This is the body of a robot arm's first joint: it holds the drive on its own axis z and carries the next joint on a square axis x, both measured from where they cross. A 110 mm reducer and its flanges lie between z −56 and −15, held by M4 × 35 screws, twelve on a 102 mm circle, that reach z −6.5; an 84 mm motor pilot enters from z −15, with a 3 mm dowel at 105° on the same circle and leads standing out 46 mm towards −x. Boards 107 mm across stand on four M4 pillars on a 97 mm circle, and a cap meets a 116 mm rim that crosses the axis at z 46.8 and rises 16° towards +x. The next joint's 100 mm flange reaches in to x 58.5, with ten radial M3 threads at x 69 and an alignment thread at x 61.5; peak torque is 150 N m, cables must pass between the joints, and 300 are built yearly. The body turns over a fixed collar that ends at z −59, and the next joint's housing, which begins at x 74, turns in front of this one's port; a 0.5 mm slide ring lies in each of the two gaps. A rubber band covers the ten screws from x 65 to 73.

Two crossing hollow cylinders with a blended skin would waste most of a billet. At 300 a year I cast the body in A356, in sand round a core, and mill it from its three open ends.

An inner ring between z −15 and −2 carries the drive. Its 84 mm bore centres the motor, and its 13 mm depth gives the screws 8.5 mm of thread. At 150 N m each of the twelve takes about 245 N. A 12 mm slot lets the motor enter with its leads attached, and a 3.2 mm hole takes the dowel.

Below the ring the barrel wall runs on across the port, so the reducer's bore stays closed; above it a window passes the cables. The wall is 2.4 mm at its thinnest beside the reducer and about 4 mm round the boards.

The port ends in a 109 mm collar with a 100 mm socket, 14.5 mm deep. Ten countersunk holes sink the screw heads 0.25 mm.

The model, in build123d:

```python
"""Base housing. The T-shaped housing. Its port is a collar for the next joint, or, if flat, a flange for the upper arm."""

import functools
import math
from build123d import *

SLIP = 0.02  # off the radius of a spigot
PRESS = 0.01  # on the radius of a pressed seat
LEAD = 0.5  # lead-in chamfer
PITCH = {2: 0.4, 2.5: 0.45, 3: 0.5, 4: 0.7, 5: 0.8, 6: 1, 8: 1.25, 12: 1.75}
CLEAR = {2: 2.4, 2.5: 2.9, 3: 3.4, 4: 4.5, 5: 5.5, 6: 6.6, 8: 9}
SUNK_HEAD = {2.5: (5.6, 1.5), 3: (6.72, 2)}  # ISO 10642: head, key
SHOULDER_HEIGHT = 960  # J2 above the floor
LEAN = 25  # J1 leans towards the client
UPPER_ARM = 418
FOREARM = 387
ELBOW_OFFSET = 116  # from the upper arm's centre line to the forearm's
POSE = (0, -66.3, -41.2, 102, 92.5)
SEAM_TILT = 16  # the cap's seam rises towards the port
COLLAR_SCREWS = (30, 60, 90, 120, 150, -150, -120, -90, -60, -30)  # M3, five a side under the band
COLLAR_SINK = 0.25  # their heads lie below the collar's surface
PILLARS = (45, 135, 225, 315)
BRAKE_SCREWS = (60, 180, 300)
BOARD = 1.6
PLUG = 7.7
DIAPHRAGM, DIAPHRAGM_ROOM = 0.4, 1.1  # of the flexspline, and the room behind it
CASE_DOWEL_HOLE = 3.2
RING_SCREW, RING_SCREW_TURN, RING_HUB = (2, 3), 160, 3.5  # set screw of an encoder ring, and the hub that holds it
FACE_GROOVE = {1: (1.5, 0.75), 1.5: (2, 1.15)}  # an O-ring's cord: width and depth of its groove in a face


class Large:
    """J1 to J3."""
    name = "Large"
    step = 132  # to the centre of the joint at its port
    barrel_r, sleeve_r = 57.5, 58.1  # below and above the crease
    crease_z, crease_angle = -23, 29
    nose_z, nose_bead = -58, 3.5
    port_root_r, port_r, blend = 55.3, 57, 5
    collar_r, band_r, band_z, band_lines = 54.5, 57.3, -67, (1.7,)
    seam_z, skirt, bead_r, bead_h = 44, 2.8, 60.8, 8
    cap_r, cap_top_r, cap_z, cap_edge, cap_wall = 58.5, 56.8, 84, 5, 2.4
    pillar_r, pillar_d, recess_r, recess = 48.5, 4, 5, 3
    align_z = -70.5  # alignment screw
    socket_r, socket_z, collar_screw = 50, -73.5, 10  # takes the output flange
    room_r, port_wall, port_bore_r = 54, 4.2, 46
    seat_z, seat_top, pilot_r = -15, -2, 42  # ring that carries the drive
    slot_w, slot_r, dowel_turn = 12, 46.5, 105  # its slot, which lets the motor's leads pass, and its dowel
    web_z, pocket_r, lip = -61, 41.5, 2  # output flange
    out_z, out_r, out_count, out_screw = -56, 37, 12, 12  # output face of the reducer and its screws
    gear_r, spline_r, teeth_r = 55, 42.5, 31.5  # size 25 hat reducer: 110 across, screws on 102
    race_z, hat_z, gear_z, hat_r = -41.5, -27, -23, 40
    bolt_d, bolt_r, bolt_count, bolt_start, bolt_length = 4, 51, 12, 0, 35
    cam_z, cam_top = -55, -44  # wave generator
    case_z, case_r, case_top, rear_z = -21, 38, 24, 15  # motor case
    front_top = -18  # the front flange's spigot ends here, in the case
    stator_r, stack_z, stack, overhang, rim = 35, -11.5, 18, 5, 2  # frameless motor 70 x 18
    gap_r, air, rotor_r, slots, poles = 25.5, 0.6, 20, 18, 20
    lead_z, lead_hole = 10.5, 7  # where the motor's leads leave the case
    bearing, bearing_name = (30, 42, 7), "6806"
    tube_bearing, tube_bearing_name = (17, 23, 4), "6703"
    seal_r, seal_h, hub_r = 20, 5, 24  # lip seal 28 x 40 x 5
    out_seal, hat_seal = (64, 1.5), (85, 1.5)  # O-rings on the reducer's two faces, inside their screws
    shaft_bore_r, shaft_top = 10.5, 47
    brake_r, brake_top, brake_bolt_r, brake_bolt, brake_screw = 33, 42, 30, 3, 25
    ring_r, ring_h = 24, 3.5  # encoder rings
    tube_r, tube_bore_r, tube_top = 9.5, 7, 58  # wire tube
    pillars, stud, post_d, cap_screw = (50, 10, 15), 8, 7, 12
    board_r, board_hole_r, reader_hole_r, notch_r, notch_w = 53.4, 9, 11, 39, 22
    phase_d, hall_d, pegs = 1.8, 2, (-5.35, 5.35)  # a phase wire, the Hall lead, and the pegs of a trunk socket
    bend, down_r, plug_h, phase_y, phase_pitch, link_y = 8, 50, 4, -6.5, 3.5, 33  # the leads' ways and sockets
    rated, peak = 87, 150  # N m at the joint


class Wrist:
    """J4 to J6."""
    name = "Wrist"
    step = 102
    barrel_r, sleeve_r = 37.5, 38.1
    crease_z, crease_angle = -23, 27
    nose_z, nose_bead = -44, 0
    port_root_r, port_r, blend = 35.9, 37.3, 4
    collar_r, band_r, band_z, band_lines = 35.3, 37.6, -54, (1.3, 2.3)
    seam_z, skirt, bead_r, bead_h = 28.4, 1.8, 40, 5.5
    cap_r, cap_top_r, cap_z, cap_edge, cap_wall = 38.3, 37.4, 55, 4, 1.9
    pillar_r, pillar_d, recess_r, recess = 30.3, 2.5, 3.2, 2.5
    align_z = None
    socket_r, socket_z, collar_screw = 32, -60, 8
    room_r, port_wall, port_bore_r = 34.2, 3.8, 29
    seat_z, seat_top, pilot_r = -15, -7, 27.5
    slot_w, slot_r, dowel_turn = 10, 33, 90
    web_z, pocket_r, lip = -47, 25.5, 1.5
    out_z, out_r, out_count, out_screw = -43, 22, 8, 10
    gear_r, spline_r, teeth_r = 35, 25, 18  # size 14 hat reducer: 70 across, screws on 64
    race_z, hat_z, gear_z, hat_r = -34, -25, -21.5, 25
    bolt_d, bolt_r, bolt_count, bolt_start, bolt_length = 3, 32, 8, 22.5, 25
    cam_z, cam_top = -42, -35
    case_z, case_r, case_top, rear_z = -19.5, 26.8, 9, 3.5
    front_top = -17
    stator_r, stack_z, stack, overhang, rim = 25, -12, 8, 4, 1.6  # frameless motor 50 x 8
    gap_r, air, rotor_r, slots, poles = 17.5, 0.5, 13, 12, 14
    lead_z, lead_hole = -0.5, 5
    bearing, bearing_name = (20, 27, 4), "6704"
    tube_bearing, tube_bearing_name = (10, 15, 4), "6700"
    seal_r, seal_h, hub_r = 13, 4, 15.5  # lip seal 18 x 26 x 4
    out_seal, hat_seal = (37, 1), (55, 1)
    shaft_bore_r, shaft_top = 6.5, 27
    brake_r, brake_top, brake_bolt_r, brake_bolt, brake_screw = 24, 23, 21, 2.5, 20
    ring_r, ring_h = 16, 2.5
    tube_r, tube_bore_r, tube_top = 6, 4, 37
    pillars, stud, post_d, cap_screw = (35, 10, 8), 6, 5, 8
    board_r, board_hole_r, reader_hole_r, notch_r, notch_w = 33.8, 4.7, 7, 28, 17
    phase_d, hall_d, pegs = 1.4, 1.6, (0,)
    bend, down_r, plug_h, phase_y, phase_pitch, link_y = 5.4, 32.6, 3.7, -4, 3, 29
    rated, peak = 10, 28


for j in (Large, Wrist):  # sizes that follow from those above
    j.collar_z = j.nose_z - 1  # the collar's end
    j.screw_z = (j.collar_z + j.band_z) / 2  # the collar's screws
    j.bore_r = j.gear_r + 0.1  # the housing round the reducer
    j.journal_r, j.bearing_r, j.bearing_h = j.bearing[0] / 2, j.bearing[1] / 2, j.bearing[2]
    j.lip_r = j.bearing_r - (j.bearing_r - j.journal_r) / 3  # shoulders touch one ring only
    j.shoulder_r = j.journal_r + (j.bearing_r - j.journal_r) / 3
    j.spigot_z = j.hat_z + DIAPHRAGM + DIAPHRAGM_ROOM  # the front flange's spigot ends here, in the flexspline
    j.front_bearing_z = j.front_top - j.bearing_h
    j.seal_z = j.front_bearing_z - 1 - j.seal_h
    j.hub_z = j.seal_z - 1.5
    j.stack_top = j.stack_z + j.stack
    j.brake_seat_r, j.end_r = j.journal_r - 0.5, j.journal_r - 1
    j.track_r, j.cam_seat_r = j.journal_r - 1, j.journal_r - 2  # the front bearing passes clear over the seal's track, and the seal's lip over the wave generator's seat
    j.journal_z = j.front_bearing_z - LEAD
    j.tube_seat_r = j.tube_bearing[0] / 2
    j.tube_bearing_z = j.shaft_top - j.tube_bearing[2]
    j.reader_z = j.seat_top + j.pillars[0]
    j.board_z = j.reader_z + BOARD + j.pillars[1]
    j.output_ring_z = j.reader_z + BOARD + 1
    j.mouth_x, j.mouth_y = j.down_r - j.bend - PLUG, j.bend + PLUG  # of the sockets that face the notches, and of the one that faces the wire tube
    j.boss_z = j.board_z + BOARD + j.pillars[2]
ARM_PORT_X, ARM_PORT_R = 70.5, 58.2  # flat port of the shoulder and elbow housings
ARM_ALIGN_X = 64
ARM_BOLT_R = 50.6
ARM_BOLTS = [90 * k + side for k in range(4) for side in (-15, 15)]
ARM_THREAD = 10.5
ALIGN_SEAT = 0.8  # spot face under an alignment screw
FLANGE_TURN = 30


def port(distance):
    """From a joint to the output of the joint at its port; +x there points to the first one's cap."""
    return Pos(distance, 0, 0) * Rot(0, 90, 0) * Rot(0, 0, 180)


def around(r, angles, z=0, down=False):
    """Places on a bolt circle, facing +z or -z."""
    return [Rot(0, 0, a) * Pos(r, 0, z) * Rot(180 * down, 0, 0) for a in angles]


def radial(r, angles, z):
    """Places on a cylinder, facing outward."""
    return [Rot(0, 0, a) * Pos(r, 0, z) * Rot(0, 90, 0) for a in angles]


def spaced(count, start=0):
    return [start + 360 * k / count for k in range(count)]


def seam(j, above=0):
    """The slanted plane of a cap's seam."""
    return Plane(Pos(0, 0, j.seam_z + above) * Rot(0, -SEAM_TILT, 0))


J1 = Pos(0, 0, SHOULDER_HEIGHT) * Rot(LEAN, 0, 0)
OUT1 = J1 * Rot(0, 0, 90 + POSE[0])
OUT2 = J1 * port(Large.step)
J2 = OUT2 * Rot(0, 0, POSE[1])
J3 = J2 * Pos(UPPER_ARM, 0, 0) * Rot(0, 0, 180)
OUT3 = J3 * Rot(0, 0, POSE[2])
ELBOW = OUT3 * Pos(0, 0, -ELBOW_OFFSET)
J4 = ELBOW * Pos(FOREARM, 0, 0) * Rot(0, 180, 0)
OUT4 = J4 * Rot(0, 0, POSE[3])
J5 = OUT4 * port(Wrist.step).inverse()
OUT5 = J5 * Rot(0, 0, POSE[4])
J6 = OUT5 * port(Wrist.step).inverse()
ADAPTER = J4 * port(Wrist.step)
FLANGE = J6 * Rot(0, 0, FLANGE_TURN)
ALONG_X = Rot(0, 90, 0)
Large.at, Large.out, Large.collars = (J1, J2, J3), (OUT1, OUT2, OUT3), (OUT1, OUT2, OUT3)
Wrist.at, Wrist.out, Wrist.collars = (J4, J5, J6), (OUT4, OUT5, FLANGE), (OUT4, OUT5, FLANGE, ADAPTER)


def outline(*points, plane=Plane.XY):
    """A polygon. A third number breaks that corner: a chamfer, or, if it is negative, a radius."""
    with BuildSketch() as sketch:
        Polygon(*[p[:2] for p in points], align=None)
        for x, y, size in (p for p in points if len(p) == 3):
            corner = sketch.vertices().sort_by_distance((x, y, 0))[0]
            chamfer(corner, size) if size > 0 else fillet(corner, -size)
    return plane * sketch.sketch


def profile(*points):
    """Half the section of a round piece, through (radius, z)."""
    return outline(*points, plane=Plane.XZ)


UP, DOWN = (Align.CENTER, Align.CENTER, Align.MIN), (Align.CENTER, Align.CENTER, Align.MAX)


def drill(d, depth):
    """A hole down from each current location."""
    Cylinder(d / 2, depth, align=DOWN, mode=Mode.SUBTRACT)


def tap(d, depth):
    """A blind thread down from each current location, drilled three pitches deeper."""
    drill(d, depth)
    drill(d - PITCH[d], depth + 3 * PITCH[d])


def countersink(d, depth, sink=0, head=None):
    """A hole for a countersunk screw whose head lies sink below each current location."""
    r = (head or SUNK_HEAD[d][0]) / 2 + sink
    drill(CLEAR[d], depth)
    with Locations((0, 0, 1)):
        Cone(0.5, r + 1, r + 0.5, align=DOWN, mode=Mode.SUBTRACT)


def collar_holes(j, at=Location()):
    """The ten countersunk holes of a collar."""
    with Locations(*[at * place for place in radial(j.collar_r, COLLAR_SCREWS, j.screw_z)]):
        countersink(3, j.collar_r - j.socket_r + 1, COLLAR_SINK)


def align_hole(at, depth):
    """The spot face and hole of an alignment screw; at lies on the surface."""
    with Locations(at * Pos(0, 0, 4)):
        drill(6, 4 + ALIGN_SEAT)
        drill(CLEAR[3], 4 + depth)


def blend_edges(part):
    """The curves in which two round bodies meet."""
    return part.edges().filter_by(GeomType.BSPLINE)


def port_sizes(j, flat):
    """Where a housing's port body ends, its radius there, and where its thick mouth begins."""
    return (ARM_PORT_X, ARM_PORT_R, ARM_PORT_X - 16) if flat else (j.step + j.band_z, j.port_r, j.step + j.socket_z - 3)


@functools.cache
def housing_skin(j, flat):
    """Barrel and port, blended, with the V-shaped crease and the bead at the nose; both ends of the barrel run long."""
    end, port_r, _ = port_sizes(j, flat)
    long = 1.4 * j.sleeve_r
    with BuildPart() as lower:  # what is taken off the sleeve below the crease
        drop = 2 * j.sleeve_r * math.tan(math.radians(j.crease_angle))
        extrude(profile((0, j.crease_z), (2 * j.sleeve_r, j.crease_z - drop), (2 * j.sleeve_r, -2 * long), (-2 * j.sleeve_r, -2 * long), (-2 * j.sleeve_r, j.crease_z - drop)), long, both=True)
        Cylinder(j.barrel_r, 5 * long, rotation=(0, 0, 180), mode=Mode.SUBTRACT)
        with Locations(ALONG_X):
            Cone(j.port_root_r + 0.5, j.port_root_r + 2 * (port_r - j.port_root_r + j.blend + 1), 2 * j.sleeve_r, align=UP, mode=Mode.SUBTRACT)
        if j.nose_bead:
            split(bisect_by=Plane.XY.offset(j.nose_z + j.nose_bead), keep=Keep.TOP)
    with BuildPart() as skin:
        Cylinder(j.sleeve_r, 2 * long, rotation=(0, 0, 180))
        with Locations(ALONG_X):
            Cone(j.port_root_r, port_r, end, align=UP)
        fillet(blend_edges(skin), j.blend)
        add(lower.part, mode=Mode.SUBTRACT)
    return skin.part


def port_room(j, flat, bore_r, reach):
    """The hollow of a port. The barrel's wall runs on below the drive's seat; above it is the cables' window."""
    end, port_r, mouth = port_sizes(j, flat)
    wide = j.port_root_r - j.port_wall
    with BuildPart() as room:
        revolve(outline((0, 0), (0, wide), (mouth - 4, wide + 1), (mouth, bore_r), (reach, bore_r), (reach, 0)), Axis.X)
        with Locations((0, 0, j.seat_top)):
            Cylinder(j.sleeve_r + 0.2, 2 * j.sleeve_r, align=DOWN, rotation=(0, 0, 180), mode=Mode.SUBTRACT)
        Cylinder(j.room_r - 1, 4 * j.sleeve_r, rotation=(0, 0, 180), mode=Mode.SUBTRACT)
    return room.part


def ring_screws(j):
    """The set screws of the motor's and the output's encoder ring: each lies on its ring's outside, and reaches so deep to its seat."""
    motor_z, output_z = (j.brake_top + 0.5 + j.shaft_top) / 2, j.output_ring_z + j.ring_h + RING_HUB / 2
    return ((radial(j.ring_r, [RING_SCREW_TURN], motor_z)[0], j.ring_r - j.end_r + SLIP),
            (radial(j.tube_seat_r + RING_HUB, [RING_SCREW_TURN], output_z)[0], RING_HUB - PRESS / 2))


for j in (Large, Wrist):  # where the repeated pieces of a joint sit in it
    j.bolts = around(j.bolt_r, spaced(j.bolt_count, j.bolt_start), j.race_z, down=True)
    j.out_bolts = around(j.out_r, spaced(j.out_count), j.web_z, down=True)
    j.brake_bolts = around(j.brake_bolt_r, BRAKE_SCREWS, j.brake_top)
    j.collar_bolts = radial(j.collar_r - COLLAR_SINK, COLLAR_SCREWS, j.screw_z)
    j.cap_bolts = around(j.pillar_r, PILLARS, j.cap_z - j.recess)
    j.posts = [around(j.pillar_r, PILLARS, z) for z in (j.seat_top, j.reader_z + BOARD, j.board_z + BOARD)]
    j.lead_way = radial(j.case_r, [180], j.lead_z)
    j.bearings = [Pos(0, 0, j.front_bearing_z), Pos(0, 0, j.rear_z)]
    j.out_seal_at, j.hat_seal_at = [Pos(0, 0, j.out_z - FACE_GROOVE[j.out_seal[1]][1] / 2)], [Pos(0, 0, j.gear_z + FACE_GROOVE[j.hat_seal[1]][1] / 2)]
    j.dowel = around(j.bolt_r, [j.dowel_turn], j.case_z)
    j.ring_locks = [at * Pos(0, 0, RING_SCREW[1] - deep) for at, deep in ring_screws(j)]
L = Large
j = L
flat = False

end, port_r, _ = port_sizes(j, flat)
top = 2 * j.sleeve_r
with BuildPart() as housing:
    add(housing_skin(j, flat))
    split(bisect_by=Plane.XY.offset(j.nose_z), keep=Keep.TOP)
    split(bisect_by=seam(j, j.skirt), keep=Keep.BOTTOM)
    if not flat:
        with Locations(port(j.step) * Pos(0, 0, j.band_z)):
            Cylinder(j.collar_r, j.collar_z - j.band_z, align=UP)
    # reducer bore, seat, pilot for the motor case, and the room round the motor
    revolve(profile((0, j.nose_z - 1), (j.bore_r + LEAD, j.nose_z - 1), (j.bore_r + LEAD, j.nose_z), (j.bore_r, j.nose_z + LEAD), (j.bore_r, j.seat_z), (j.pilot_r + LEAD, j.seat_z),
                    (j.pilot_r, j.seat_z + LEAD), (j.pilot_r, j.seat_top), (j.room_r, j.seat_top), (j.room_r, top), (0, top)).rotate(Axis.Z, 180), Axis.Z, mode=Mode.SUBTRACT)
    add(port_room(j, flat, j.port_bore_r, j.step), mode=Mode.SUBTRACT)
    with Locations(*around(j.bolt_r, spaced(j.bolt_count, j.bolt_start), j.seat_top)):
        drill(j.bolt_d, j.seat_top - j.seat_z)
    with Locations(*around(j.pillar_r, PILLARS, j.seat_top)):
        drill(j.pillar_d, j.seat_top - j.seat_z)
    with Locations(*around(j.bolt_r, [j.dowel_turn], j.seat_top)):
        drill(CASE_DOWEL_HOLE, j.seat_top - j.seat_z)
    with BuildSketch(Plane.XY.offset(j.seat_z)):  # the motor goes in with its leads in this slot
        with Locations((-j.slot_r / 2, 0)):
            SlotOverall(j.slot_r, j.slot_w)
    extrude(amount=j.seat_top - j.seat_z, mode=Mode.SUBTRACT)
    if flat:
        with Locations(port(end)):
            Cone(j.port_bore_r, j.port_bore_r + LEAD, LEAD, align=DOWN, mode=Mode.SUBTRACT)
            with Locations(*around(ARM_BOLT_R, ARM_BOLTS)):
                tap(4, ARM_THREAD)
        align_hole(Pos(ARM_ALIGN_X, 0, port_r), port_r - j.port_bore_r + 1)
    else:
        with Locations(port(j.step) * Pos(0, 0, j.collar_z)):
            drill(2 * j.socket_r, j.collar_z - j.socket_z)
            Cone(j.socket_r, j.socket_r + LEAD, LEAD, align=DOWN, mode=Mode.SUBTRACT)
        collar_holes(j, port(j.step))
        if j.align_z:
            align_hole(Pos(j.step + j.align_z, 0, port_r), port_r - j.socket_r + 1)

result = housing.part
```
